In an outer-rotor motor this piece joins the magnet ring to the shaft and turns with them at up to 4,500 rpm, passing 5.5 N m at the peak. Taking the shaft's flange face as zero and outward as positive, the flange is 25 mm across with a 12.98 mm pilot and three M3 threads at 9.5 mm radius; the magnet ring, 82 mm outside, 78 mm inside and 180 g, ends at -2 mm, and the magnets inside it at -6 mm. The windings reach -2.5 mm out to 35 mm radius, the stator's core -6 mm out to 37 mm radius, and a fixed cover lies at +7 mm. The air gap at the magnets is only 0.4 mm, so the ring must run true. The space is dry, and 288 are needed a year.

With a 0.4 mm air gap, what matters is that the ring's seat and the shaft's bore share one axis. The bell is therefore turned from 6061, which is also light and non-magnetic.

The bore is 13 mm on the shaft's pilot. A spigot 77.96 mm across and 3 mm long centres the ring, which is bonded against the shoulder of an 82 mm rim. The spigot's wall is 2 mm, so its inside radius of 37 mm passes outside the windings. It ends at -5 mm, 1 mm clear of the magnets and the stator's core.

The disc is 3 mm thick, which leaves 4 mm under the cover for the screw heads. Three M3 screws carry the torque: 5.5 N m at 9.5 mm is 193 N each, which friction holds at about 1.3 kN of clamping a screw.

Six 20 mm windows at 25 mm radius take out 15 g. The webs between them are 5 mm wide and see about 37 N each at peak torque.

The model, in build123d:

```python
"""Rotor bell. The shaft's flange face lies at z = 61, and z runs outward."""

import math
from build123d import *

CLEAR = {2.5: 2.9, 3: 3.4, 4: 4.5, 5: 5.5, 6: 6.6}
LEAD_IN = 0.5
POST_TOP = 56
ROTOR_D = 82
YOKE_D = 78
FLANGE_Z = POST_TOP + 1
FLANGE_T = 4
BELL_Z, BELL_T, BELL_BORE, BELL_SCREW_CIRCLE = FLANGE_Z + FLANGE_T, 3, 13, 9.5
RING_TOP, BELL_SPIGOT = 59, (2, 3)  # spigot: wall, length
BELL_WINDOW_D, BELL_WINDOW_CIRCLE = 20, 25
HIGH = (Align.CENTER, Align.CENTER, Align.MAX)


def polar(radius, angle):
    return radius * math.cos(math.radians(angle)), radius * math.sin(math.radians(angle))


def circle_of(radius, count, first=0):
    return [polar(radius, first + 360 * k / count) for k in range(count)]


BELL_SCREWS = circle_of(BELL_SCREW_CIRCLE, 3)
BELL_WINDOWS = circle_of(BELL_WINDOW_CIRCLE, 6, 30)


def hole(d, depth):
    """Drills down from the current locations."""
    Cylinder(d / 2, depth, align=HIGH, mode=Mode.SUBTRACT)


def turned(profile):
    """The solid that a half section (radius, z) sweeps about z."""
    with BuildPart() as solid:
        with BuildSketch(Plane.XZ):
            Polygon(*profile, align=None)
        revolve(axis=Axis.Z)
    return solid.part


def bell_profile():
    """The spigot that takes the magnet ring with the rim, and the hollow with the bore; each from the open side."""
    bore, rim, spigot = BELL_BORE / 2, ROTOR_D / 2, YOKE_D / 2 - 0.02
    inner, low, top = YOKE_D / 2 - BELL_SPIGOT[0], RING_TOP - BELL_SPIGOT[1], BELL_Z + BELL_T
    return ([(spigot - 0.3, low), (spigot, low + 0.3), (spigot, RING_TOP), (rim, RING_TOP), (rim, top)],
            [(inner, low), (inner, BELL_Z), (bore + LEAD_IN, BELL_Z), (bore, BELL_Z + LEAD_IN), (bore, top)])


outside, hollow = bell_profile()
with BuildPart() as bell:
    add(turned([*outside, *hollow[::-1]]))
    with Locations((0, 0, BELL_Z + BELL_T)):
        with Locations(*BELL_WINDOWS):
            hole(BELL_WINDOW_D, BELL_T)
        with Locations(*BELL_SCREWS):
            hole(CLEAR[3], BELL_T)

result = bell.part
```
